A robot thumb swings 90° on a housing screwed to the palm frame. Origin: the swing axis; x up along it, y toward the frame, z along the worm.

- Frame: face y = 14.5, M2 threads at x = ±10.4, z = 0. A window from x = −5 to 7 and z = −16 to −6 is free to enter.
- Thumb carrier: 10 mm wide on a 3 mm pin, in bronze bushes with 4 × 2 mm barrels and 5.3 × 0.5 mm flanges. It comes in from −y.
- Worm: axis y = 10.7. Motor face z = −11.5, M1.6 threads 5.6 mm either side in y. Thrust guide, 4 mm barrel, seats at z = −9; end guide, M6 × 0.5, ends at z = 7.
- Zero stop: a 2.5 mm dowel at y = 4.9, z = 8.2.
- The thumb motor's lead, 1.9 mm thick, must be tied here.

Drive torque reaches 0.80 N m. A 15 N pinch acts 81 mm from the origin, in a plane through the axis. One per hand, 1,000 a year.

The worm's guides and the pivot must stay in line, so both sit in one block of 7075, milled and drilled in a jig.

A fork open toward −y takes the carrier. Its 2 mm ears are 11.1 mm apart, and the bush noses stand 0.5 mm inside them, which leaves the carrier 0.05 mm each side. Two 2.5 mm walls hold the worm. The motor's outer screw lies behind the frame's face, so that wall runs on to y = 17.8 and narrows to 8.4 mm to enter the window.

Lugs 3 mm thick reach to x = ±13 for the two M2 screws. At worst one screw pulls 15 × (81 + 19.5) / 23.4 = 64 N from the pinch, about the far lug's end, which lies √(13² + 14.5²) = 19.5 mm from the origin, and 800 / (2 × 6) = 67 N from the drive's torque, about the window's edge. That edge lies √(14.5² + 6²) = 15.7 mm from the axis, so each newton with which the thumb pushes sideways adds up to 15.7 / (2 × 6) = 1.3 N.

The stop dowel is pressed through both ears in a boss of 2.8 mm radius. A small lug with a 2.2 mm eye takes the lead's tie.

CAD program (CadQuery, mm):

```python
"""Swing housing."""

import math
import cadquery as cq

MODULE = 0.6
TEETH = 24
WORM_PITCH_D = 7
WHEEL_PITCH_R = MODULE * TEETH / 2
CENTRES = WHEEL_PITCH_R + WORM_PITCH_D / 2
BUSH_D = 4
BUSH_L = 2
BUSH_FLANGE = 0.5
BUSH_RECESS_D, LEAD_IN = 5.4, 0.3
END_PLAY = 0.05
GUIDE_D = 6
FLOOR, BRIDGE = (-11.5, -9), (4.5, 7)  # the two walls that guide the worm
BRIDGE_Y, FLOOR_BACK, EAR_R = (CENTRES - 3.8, CENTRES + 3.8), CENTRES + 7.1, 3.8
MOTOR_FLANGE, MOTOR_SCREW_PITCH = (8.4, 14.2, 3), 11.2
CUTTER_R = 2.1
DOWEL_D = 2.5
DOWEL_HOLE = 2.49
DOWEL_BOSS = 2.8
HUB_W = 10
KNUCKLE_GAP = HUB_W + 2 * (BUSH_FLANGE + END_PLAY)
KNUCKLE_W = KNUCKLE_GAP + 2 * BUSH_L
SWING_REST = 12
SWING_LUG = (26, 3, 6)
SWING_SCREW_X = 10.4
GUIDE_SPOT_D = 8
TIE_LUG, TIE_LUG_TOP, TIE_EYE = (2, 7), 11.5, 2.2  # the thumb motor's lead is tied to this lug
HOME, HOME_AT = 2, 7.2  # the drive finds its zero on the dowel, this many degrees past open; the dowel lies this far along the carrier


def belt(workplane, *circles):
    """The outline that runs anticlockwise round circles (u, v, r); r = 0 is a corner, a negative r a hollow."""
    spans = []
    for (u0, v0, r0), (u1, v1, r1) in zip(circles, circles[1:] + circles[:1]):
        way = math.atan2(v1 - v0, u1 - u0) - math.asin((r1 - r0) / math.hypot(u1 - u0, v1 - v0))
        u, v = math.sin(way), -math.cos(way)
        spans.append(((u0 + u * r0, v0 + v * r0), (u1 + u * r1, v1 + v * r1)))
    outline = workplane.moveTo(*spans[0][0])
    for (_, b), (c, _) in zip(spans, spans[1:] + spans[:1]):
        outline = outline.lineTo(*b)
        if math.dist(b, c) > 1e-6:
            outline = outline.tangentArcPoint(c, relative=False)
    return outline.close()


MOTOR_SCREWS = [(0, CENTRES + s * MOTOR_SCREW_PITCH / 2) for s in (-1, 1)]
GEAR_CASE_BACK = [(FLOOR_BACK, FLOOR[0], 0), (FLOOR_BACK, FLOOR[1], 0), (BRIDGE_Y[1], FLOOR[1], 0), (BRIDGE_Y[1], BRIDGE[1], 0)]


def lead_in(d, mouth, inward):
    """The chamfer at the mouth of a hole of diameter d."""
    return cq.Workplane(
        obj=cq.Solid.makeCone(d / 2 + LEAD_IN, d / 2, LEAD_IN, cq.Vector(*mouth), cq.Vector(*inward))
    )


def gear_case_cuts(gap):
    """What the drive needs cut from the housing: the worm's window, the seats of bushes and guides, and the holes for the motor's screws."""
    seat = gap / 2 + BUSH_L - BUSH_FLANGE
    cuts = (
        cq.Workplane("XZ")
        .center(0, (FLOOR[1] + BRIDGE[0]) / 2)
        .rect(gap, BRIDGE[0] - FLOOR[1])
        .extrude(-20)
        .edges("|Y")
        .fillet(CUTTER_R)
    )
    cuts = cuts.union(cq.Workplane("YZ").circle(BUSH_D / 2).extrude(gap, both=True))
    for s in (1, -1):
        cuts = cuts.union(cq.Workplane("YZ", origin=(s * seat, 0, 0)).circle(BUSH_RECESS_D / 2).extrude(s))
        cuts = cuts.union(lead_in(BUSH_D, (s * seat, 0, 0), (-s, 0, 0)))
    cuts = cuts.union(cq.Workplane("XY").center(0, CENTRES).circle(BUSH_D / 2).extrude(FLOOR[0]))
    cuts = cuts.union(lead_in(BUSH_D, (0, CENTRES, FLOOR[1]), (0, 0, -1)))
    cuts = cuts.union(cq.Workplane("XY").center(0, CENTRES).circle(GUIDE_D / 2).extrude(12))
    cuts = cuts.union(
        cq.Workplane("XY", origin=(0, 0, FLOOR[0])).pushPoints(MOTOR_SCREWS).circle(1.8 / 2).extrude(3)
    )
    for s in (1, -1):  # the floor narrows to the motor's flange
        cuts = cuts.union(
            cq.Workplane("YZ", origin=(s * MOTOR_FLANGE[0] / 2, 0, 0))
            .moveTo(BRIDGE_Y[1], FLOOR[0] - 1)
            .lineTo(22, FLOOR[0] - 1)
            .lineTo(22, -5)
            .lineTo(BRIDGE_Y[1], -5)
            .close()
            .extrude(s * 10)
        )
    return cuts


def open_fork(gap):
    return (
        cq.Workplane("XZ", origin=(0, BRIDGE_Y[0], 0))
        .center(0, (FLOOR[1] + 15) / 2)
        .rect(gap, 15 - FLOOR[1])
        .extrude(15)
        .edges("|Y")
        .fillet(CUTTER_R)
    )


def home_stop(rest):
    """Where a dowel meets the carrier's side, clear of the wheel's teeth."""
    x, y, a = (HUB_W + DOWEL_D) / 2, HOME_AT, math.radians(rest - HOME)
    return x * math.cos(a) - y * math.sin(a), x * math.sin(a) + y * math.cos(a)


SWING_STOP = home_stop(SWING_REST)
TIE_EYE_AT = ((KNUCKLE_W + TIE_EYE) / 2 + 0.4, sum(TIE_LUG) / 2)


def swing_housing_outline():
    return belt(
        cq.Workplane("YZ"),
        (-EAR_R, FLOOR[0], 0),
        *GEAR_CASE_BACK,
        (9.9, BRIDGE[1] + CUTTER_R, -CUTTER_R),
        (*SWING_STOP, DOWEL_BOSS),
        (0, 0, EAR_R),
    )


span, thick, wide = SWING_LUG
housing = swing_housing_outline().extrude(KNUCKLE_W / 2, both=True)
housing = housing.union(
    cq.Workplane("YZ").center(BRIDGE_Y[1] - thick / 2, 0).rect(thick, wide).extrude(span / 2, both=True)
)
housing = housing.union(
    cq.Workplane("YZ")
    .center(sum(TIE_LUG) / 2, sum(FLOOR) / 2)
    .rect(TIE_LUG[1] - TIE_LUG[0], FLOOR[1] - FLOOR[0])
    .extrude(TIE_LUG_TOP)
)
housing = housing.cut(open_fork(KNUCKLE_GAP))
housing = housing.cut(gear_case_cuts(KNUCKLE_GAP))
housing = housing.cut(
    cq.Workplane("XY", origin=(0, CENTRES, BRIDGE[1])).circle(GUIDE_SPOT_D / 2).extrude(6)
)
housing = housing.cut(
    cq.Workplane("XY", origin=(*TIE_EYE_AT, FLOOR[0])).circle(TIE_EYE / 2).extrude(3)
)
housing = housing.cut(
    cq.Workplane("XZ").pushPoints([(SWING_SCREW_X, 0), (-SWING_SCREW_X, 0)]).circle(2.2 / 2).extrude(-15)
)
housing = housing.cut(
    cq.Workplane("YZ").center(*SWING_STOP).circle(DOWEL_HOLE / 2).extrude(KNUCKLE_W, both=True)
)

result = housing
```
